A survey frame hangs from a tube on the right of an underwater vehicle. Between them we need a bar that stays on the vehicle when the frame is taken off. Lengths run aft from the frame's front screw; heights are from the tube's axis.

- Tube: 40 mm across, lying on top of the bar.
- Four vertical M6 bolts, 5.5 mm inboard of the axis, at 14, 58, 272 and 316 mm. Each runs in a 10 mm aluminium spacer that ends 30 mm below the axis, and has an 18 mm washer and a lock nut, together 9 mm high.
- Frame plate: inner face 17 mm outboard, with M6 screws at 0, 113, 226 and 339 mm, 30 mm below the axis. They are undone often.
- Foam begins 24 mm inboard; a camera hood passes 50 mm below.
- Load: half of a 12 kg frame, at three times its weight.
- Sea water; 40 a year.

Half the frame at three times its weight is 177 N, or 44 N for each side screw. HDPE carries that, needs no coating in the sea, and is easily cut from 25 mm plate. The bar is 400 mm long and 34 mm wide, which brings its outer face flush against the frame plate.

A shallow round seat, 3 mm deep, locates the tube. The bolt holes are 9.9 mm, so the 10 mm spacers press in and keep the bar in place during assembly.

From below, 19 mm counterbores reach up to the spacers' ends. Each washer bears on the spacer, which takes the bolt's force, and its rim carries the plastic. The nuts end about 3 mm inside the underside, clear of the camera hood.

Threads cut in HDPE wouldn't last with a frame that often comes off. Four 7 mm cross holes take metal M6 inserts instead.

The part in FreeCAD (millimetres):

```python
"""Right rail bar. The rail is the tube: its axis lies at x = 0, z = 227. x runs inboard, y aft and z up; the frame's front screw is at y = -184."""

import FreeCAD as App
import Part
from FreeCAD import Vector

INSERT = {4: (5, 8), 6: (7, 12)}  # across, long
SIDES = (1, -1)
RAIL_X = 130
RAIL_Z = 227
RAIL_D = 40
RAIL_SPACER_D = 10
RAIL_SPACER_L = 50
RAIL_BOLT_OFFSET = 5.5  # the spacers stand inboard of the tube's axis, and leave a way of 18.5 inside the tube, through which a lamp cable's plug of 17 is drawn
SADDLE_Y = (-148, 110)
RAIL_BOLT_Y = 22
PLATE_X = 147
PLATE_BOLTS_Y = [-184 + 113 * k for k in range(4)]
BAR_W, BAR_Z, BAR_ENDS, PLATE_BOLT_Z = 2 * (PLATE_X - RAIL_X), (185, 210), (-222, 178), 197
BAR_WASHER, BAR_PRESS = (6.4, 18, 1.6), 0.1  # ISO 7093
SPACER_FOOT = RAIL_Z + RAIL_D / 2 - RAIL_SPACER_L
UP = Vector(0, 0, 1)
AFT = Vector(0, 1, 0)


def spots(points, z=0):
    """Places at (x, y) points of one level."""
    return [Vector(x, y, z) for x, y in points]


def bore(shape, places, diameter, depth, way=UP):
    """Plain holes, down from each place."""
    return shape.cut([Part.makeCylinder(diameter / 2, depth, p - way * depth, way) for p in places])


def block(x, y, z):
    """A box between the given pairs of coordinates."""
    return Part.makeBox(x[1] - x[0], y[1] - y[0], z[1] - z[0], Vector(x[0], y[0], z[0]))


RAIL_BOLTS_Y = [y + t * RAIL_BOLT_Y for y in SADDLE_Y for t in SIDES]
s = -1

bar = block((-BAR_W / 2, BAR_W / 2), BAR_ENDS, BAR_Z)
bar = bore(bar, [Vector(0, BAR_ENDS[1], RAIL_Z)], RAIL_D, BAR_ENDS[1] - BAR_ENDS[0], AFT)
seats = [(-s * RAIL_BOLT_OFFSET, y) for y in RAIL_BOLTS_Y]
bar = bore(bar, spots(seats, RAIL_Z), RAIL_SPACER_D - BAR_PRESS, RAIL_SPACER_L)
bar = bore(bar, spots(seats, SPACER_FOOT), BAR_WASHER[1] + 1, SPACER_FOOT - BAR_Z[0])
bar = bore(bar, [Vector(BAR_W / 2, y, PLATE_BOLT_Z) for y in PLATE_BOLTS_Y], INSERT[6][0], BAR_W, Vector(1, 0, 0))

result = bar.removeSplitter()
Part.show(result)
```
